This arm carries the single wheel of a small jet's nose gear and passes its load to the strut. Take the knee axis as datum, x toward the axle, and z sideways from the wheel's mid-plane. At x = 0 it straddles a housing 118 mm wide on a 25 mm pin, between spools 162.2 mm apart. At x = 103, 48 mm aft, a 20 mm pin joins a link with an eye 38 mm across and 18 mm wide, which pushes with 70 kN. At x = 384 it holds a 35 mm axle from z = 77 to 149, with a 10 mm cross bolt at z = 114. The tyre, 450 × 110 mm and centred on z = 0, needs 15 mm of room and loads the axle with 22.5 kN. The arm must be light and stand slush and stones; 40 a year.

The wheel sits on the centreline and the axle's seat beside it, so the arm starts as a wide fork at the knee and sweeps round one side of the tyre. That offset twists it as well as bending it. I keep the sweep solid, 64 mm deep at its root, and flare it into the hub with 60 mm radii. The hub's face leaves the tyre 22 mm.

It is a die forging in 7075-T73 with 3° of draft, machined at the joints and painted. The fork is 162 mm outside and 118.2 mm inside. The link's clevis is 42 mm wide with an 18.2 mm slot. Seats of 28 and 23 mm take PTFE-lined bushes, so no pin turns in bare aluminium.

On the side away from the hub, a pocket in each face leaves a 14 mm web near the knee and saves mass. The same on the hub's side would save about 0.3 kg more, but at its rim I estimate 380 to 400 MPa at full load, up to 10 MPa over the 390 MPa I allow. So the arm is solid there, 60 to 64 mm thick. The wheel twists that part with 22.5 kN × 304 mm = 6.8 kNm. In a section of 90 × 60 mm that is 91 MPa of shear, or about 160 MPa equivalent.

The narrowest place is the sweep's root, where the wheel's load has a lever of 245 mm and twists with 5.5 kNm. A 75 mm radius on the tyre's side makes the root 50 mm wide, so the twist gives 155 MPa of shear. With a fifth more for the bend and 10 MPa of direct shear, that is about 340 MPa equivalent, under the 390 MPa. A 60 mm radius would leave 43 mm and about 445 MPa. The larger one adds 0.1 kg and stays 29 mm from the tyre.

CAD program (CadQuery, mm):

```python
"""Trailing arm."""

from math import cos, radians, sin, tan
import cadquery as cq

END_PLAY = 0.2
DRAFT = 3
LINED = {16: 18, 20: 23, 25: 28, 30: 34}  # bore and seat of the PTFE-lined bushes, ISO 3547
PITCH = {3: 0.5, 5: 0.8, 6: 1, 8: 1.25, 10: 1.5, 12: 1.75}
BOLT = 5
BOLT_DEPTH = 10
BIG_HOLE = 10.2
KNEE_R = 27
KNEE_W = 114
ARM_L, CLEVIS, CLEVIS_W, CLEVIS_FLOOR, SLOT_FLOOR = 384, (103, 48), 42, 33, 26
ARM = [(-45, 83, 11), (55, 83, 10), (163, 169, 75), (345, 143, 60), (395, 141, 11), (395, 76, 11), (365, 76, 11), (325, 97, 60),
       (126, 125, 75), (128, -40, 14), (90, -45, 20), (50, -83, 14), (-45, -83, 11), (-45, -57, 11), (32, -57, 9), (32, 57, 9), (-45, 57, 11)]
ARM_DEPTH = [(-60, KNEE_R, 0), (10, KNEE_R, 200), (70, 32, 200), (200, 32, 600), (410, 19, 0)]
ARM_POCKETS = [[(46, -12, 9), (46, -58, 9), (74, -38, 12), (68, -12, 9)]]  # the hub's side stays solid, to carry the wheel's twist
ARM_WEB, FORK_OUT, KNEE_FLANGE = 14, 162, (46, 2)
FORK_IN = KNEE_W + 2 * KNEE_FLANGE[1] + END_PLAY
HUB_Z, HUB_SPOT, HUB_BOLT, HUB_FACE = (77, 149), 70, 114, 33
HUB_SHAPE = [(0, 72, 0), (32.5, 75, 2), (32.5, 86, 3), (25, 96, 12), (25, 131, 12), (32.5, 140, 3), (32.5, 151, 2), (0, 154, 0)]
BOND, BOND_SPOT = (63, -30, 17), 12  # seat of the bonding lead
TOOLING, TOOLING_HOLES = 6, [(48, 6), (56, -32)]  # holes for the clamps of the mill
AXLE = 35
KNEE_PIN = 25
PIN = 20
EYE_W = 18


def polar(r, angle, centre=(0, 0)):
    return centre[0] + r * cos(radians(angle)), centre[1] + r * sin(radians(angle))


def outline(corners):
    """A sketch through corners (x, y, radius), counterclockwise."""
    area = sum(a[0] * b[1] - b[0] * a[1] for a, b in zip(corners, corners[1:] + corners[:1]))
    if area < 0:
        corners = corners[::-1]
    sketch = cq.Sketch().face(cq.Wire.makePolygon([cq.Vector(x, y, 0) for x, y, _ in corners], close=True))
    for x, y, r in corners:
        if r:
            sketch = sketch.vertices(cq.selectors.NearestToPointSelector((x, y, 0))).fillet(r).reset()
    return sketch


def both_sides(half):
    """Corners above the X axis, and their mirror image."""
    return half + [(x, -y, r) for x, y, r in reversed(half)]


def seam(body, *parts):
    """The edges of a body that none of its parts had."""
    old = cq.Compound.makeCompound([edge for part in parts for edge in part.edges().vals()])
    return body.edges().filter(
        lambda e: old.distance(cq.Vertex.makeVertex(*e.positionAt(0.5).toTuple())) > 0.001
    )


def blend(body, solid, r):
    """Adds a solid to a forging and rounds the seam."""
    return seam(body.union(solid), body, solid).fillet(r)


def tap_drill(d, pitch):
    return round(d - pitch + 0.01, 1)


def room(x, y, z):
    """A box between two x, two y and two z."""
    size = [abs(b - a) for a, b in (x, y, z)]
    return cq.Workplane("XY").box(*size, centered=False).translate((min(x), min(y), min(z)))


def about(width, middle=0):
    return middle - width / 2, middle + width / 2


def arm_forging():
    """The arm lies along X, and its aft face looks toward -Y."""
    u, v = CLEVIS
    profile = cq.Workplane("XZ").placeSketch(outline(ARM)).extrude(36, taper=DRAFT).mirror("XZ", union=True)
    depth = cq.Workplane("XY", origin=(0, 0, -200)).placeSketch(outline(both_sides(ARM_DEPTH))).extrude(400)
    arm = seam(profile.intersect(depth), profile, depth).fillet(8)

    # round end of the knee
    arm = arm.cut(room((-60, 0), (-40, 40), (-100, 100)).cut(cq.Workplane("XY").cylinder(200, KNEE_R + 0.2)))

    pockets = cq.Workplane("XY")
    for corners in ARM_POCKETS:
        pocket = (
            cq.Workplane("XZ", origin=(0, -ARM_WEB / 2, 0))
            .placeSketch(outline(corners))
            .extrude(40, taper=-DRAFT - 1)
            .faces(">Y").edges().fillet(8)
        )
        pockets = pockets.add(pocket).add(pocket.mirror("XZ"))
    pockets = cq.Workplane(obj=cq.Compound.makeCompound(pockets.solids().vals()))
    arm = seam(arm.cut(pockets), arm, pockets).fillet(3)

    hub = cq.Workplane("XZ", origin=(ARM_L, 0, 0)).placeSketch(outline(HUB_SHAPE)).revolve(360, (0, 0, 0), (0, 1, 0))
    arm = blend(arm, hub, 3)

    pad = (
        cq.Workplane("XZ", origin=(ARM_L, 0, HUB_BOLT))
        .placeSketch(outline([(*polar(20, a), 14) for a in (45, 135, 225, 315)]))
        .extrude(HUB_FACE + 2, taper=DRAFT)
        .faces("<Y").edges().fillet(2)
        .mirror("XZ", union=True)
    )
    arm = blend(arm, pad, 3)

    # clevis lug, root thick at the arm and drafted toward its tip
    root, height = CLEVIS_W + 9, v + 26
    tip = root / 2 - height * tan(radians(DRAFT))
    draft = (
        cq.Workplane("YZ")
        .polyline([(0, -root / 2), (0, root / 2), (-height, tip), (-height, -tip)])
        .close()
        .extrude(300)
    )
    lug = (
        cq.Workplane("XY", origin=(0, 0, -root))
        .placeSketch(outline([(u - 27, -5, 0), (u + 23, -5, 0), (u + 20, -v - 21, 19), (u - 21, -v - 21, 19)]))
        .extrude(2 * root)
        .intersect(draft)
        .edges("not |Z").filter(lambda e: e.Center().y < -6)
        .fillet(3)
    )
    return blend(arm, lug, 4)


u, v = CLEVIS
arm = (
    arm_forging()
    .cut(room((-42, 34), (-31, 31), about(FORK_IN)).edges("|Y").fillet(10.5))
    .cut(room((u - 32, u + 45), (-SLOT_FLOOR, -71), about(EYE_W + END_PLAY)).edges("|Y").fillet(8.5))
)
for side in (-1, 1):
    fork_z = (side * FORK_OUT / 2, side * (FORK_OUT / 2 + 20))
    clevis_z = (side * CLEVIS_W / 2, side * (CLEVIS_W / 2 + 20))
    hub_y = (side * HUB_FACE, side * (HUB_FACE + 20))
    arm = (
        arm.cut(room((-40, 45), (-31, 31), fork_z).edges("|Y").fillet(8.5))
        .cut(room(about(76, u), (-CLEVIS_FLOOR, -71), clevis_z))
        .cut(room(about(56, ARM_L), hub_y, (HUB_BOLT - 22, HUB_BOLT + 22)))
    )

# seats of the lined bushes
arm = (
    arm.copyWorkplane(cq.Workplane("XY", origin=(0, 0, -FORK_OUT / 2)))
    .circle(LINED[KNEE_PIN] / 2).cutBlind(FORK_OUT)
    .copyWorkplane(cq.Workplane("XY", origin=(u, -v, -CLEVIS_W / 2)))
    .circle(LINED[PIN] / 2).cutBlind(CLEVIS_W)
)

# bonding lead: spot face, thread and pilot
bond = cq.Workplane("XZ", origin=BOND)
thread = BOLT_DEPTH + 3
arm = (
    arm.copyWorkplane(bond).circle(BOND_SPOT / 2).cutBlind(5)
    .copyWorkplane(bond).circle(BOLT / 2).cutBlind(-thread)
    .copyWorkplane(bond.workplane(offset=-thread))
    .circle(tap_drill(BOLT, PITCH[BOLT]) / 2).cutBlind(-2.5 * PITCH[BOLT])
)

# axle bore, spot-faced at both ends
arm = (
    arm.copyWorkplane(cq.Workplane("XY", origin=(ARM_L, 0, HUB_Z[0])))
    .circle(HUB_SPOT / 2).cutBlind(-8)
    .copyWorkplane(cq.Workplane("XY", origin=(ARM_L, 0, HUB_Z[0])))
    .circle(AXLE / 2).cutBlind(HUB_Z[1] - HUB_Z[0])
    .copyWorkplane(cq.Workplane("XY", origin=(ARM_L, 0, HUB_Z[1])))
    .circle(HUB_SPOT / 2).cutBlind(8)
)

# cross holes
side_face = cq.Workplane("XZ", origin=(0, HUB_FACE, 0))
result = (
    arm.copyWorkplane(side_face)
    .pushPoints([(ARM_L, HUB_BOLT)]).circle(BIG_HOLE / 2).cutBlind(2 * HUB_FACE)
    .copyWorkplane(side_face)
    .pushPoints(TOOLING_HOLES).circle(TOOLING / 2).cutBlind(2 * HUB_FACE)
)
```
